We need 800 pistons a year for a small double-acting air cylinder: 25 mm bore, 60 mm stroke, up to 8 bar, 200 mm/s, 5 to 80 °C.

Take the rod-side end of the piston as datum. The rod is 8 mm thick and ends in an M6 × 1 thread, 8 mm long, behind a flat shoulder. At each end of the cylinder sits a polyurethane buffer washer, 14 mm outside and 9 mm inside. The washers' faces are 75.5 mm apart, and the piston stops against them.

The piston carries three stock parts: a double-acting seal 25 × 18 mm for a groove 2.65 mm wide, a split guide band 25 × 22 × 4 mm, and a brittle ring magnet 22 × 14 × 3 mm for position switches. The magnet belongs at the rod end and must not take the stop's blows. No air may leak past the rod's thread. The piston is tightened on the rod from its free side.

Buffer spacing less stroke fixes the length: 75.5 − 60 = 15.5 mm. At 8 bar the piston passes 393 N to the rod, little for 6061 aluminium, so I turn it from bar.

The body is 24.6 mm across, 0.2 mm clear of the bore on each side, so the guide band runs on the wall and the metal does not. The band's groove begins 4.3 mm from the rod end, the seal's at 9.5 mm.

The magnet is glued on a 13.92 mm spigot. The spigot is 3.3 mm long and the magnet 3 mm, so 0.3 mm of aluminium stands in front and meets the buffer first.

The rod's thread hole is blind and leaves about 3 mm of solid metal at its point, so no air can pass. Two 2.5 mm holes in the free face, 18 mm apart, take a pin spanner. They are only 1.4 mm deep, because the seal's groove lies below them.

The part in OpenSCAD (millimetres):

```openscad
// Piston.

$fn = 96;
eps = 0.01;

DRILL_ANGLE = 140;
EDGE = 0.3;
ROD_THREAD = 6;
ROD_THREAD_L = 8;
PISTON_D = 24.6;
PISTON_L = 15.5;
MAGNET_HOLE = 14;
SPIGOT_L = 3.3;
WEAR_ROOT = 22;
WEAR_W = 4.15;
WEAR_AT = 4.3;
SEAL_ROOT = 18;
SEAL_W = 2.65;
SEAL_AT = 9.5;

// Two holes for a pin spanner.
module pin_holes(circle, z, d, depth) {
    for (s = [-1, 1])
        translate([s * circle / 2, 0, z])
            section([[0, eps], [d, eps], [d, -depth], [0, -depth - point_length(d)]]);
}

// The rod's thread, from its mouth at z = 0 upwards.
module rod_thread(drill_d, drill_depth, tap_depth, lead) {
    mouth = ROD_THREAD + 2 * lead;
    section([
        [0, -eps], [mouth, -eps], [mouth, 0], [ROD_THREAD, lead],
        [ROD_THREAD, tap_depth], [drill_d, tap_depth],
        [drill_d, drill_depth], [0, drill_depth + point_length(drill_d)]
    ]);
}

function point_length(d) = d / 2 / tan(DRILL_ANGLE / 2);

// A half section of [diameter, z] points, revolved about z.
module section(points) {
    rotate_extrude()
        polygon([for (p = points) [p[0] / 2, p[1]]]);
}

// Four points of a rising outline: a groove that begins at z.
function groove(d, root, z, width) =
    [[d, z], [root, z], [root, z + width], [d, z + width]];

SPIGOT_D = MAGNET_HOLE - 0.08;
PISTON_OUTLINE = concat(
    [
        [SPIGOT_D - 2 * EDGE, 0], [SPIGOT_D, EDGE], [SPIGOT_D, SPIGOT_L],
        [PISTON_D - 2 * EDGE, SPIGOT_L], [PISTON_D, SPIGOT_L + EDGE]
    ],
    groove(PISTON_D, WEAR_ROOT, WEAR_AT, WEAR_W),
    groove(PISTON_D, SEAL_ROOT, SEAL_AT, SEAL_W),
    [[PISTON_D, PISTON_L - 1.2], [PISTON_D - 2.4, PISTON_L]]
);

difference() {
    section(concat([[0, 0]], PISTON_OUTLINE, [[0, PISTON_L]]));
    rod_thread(drill_d = 5, drill_depth = 11.5, tap_depth = ROD_THREAD_L + 1.6, lead = 0.2);
    pin_holes(18, PISTON_L, 2.5, 1.4);
}
```
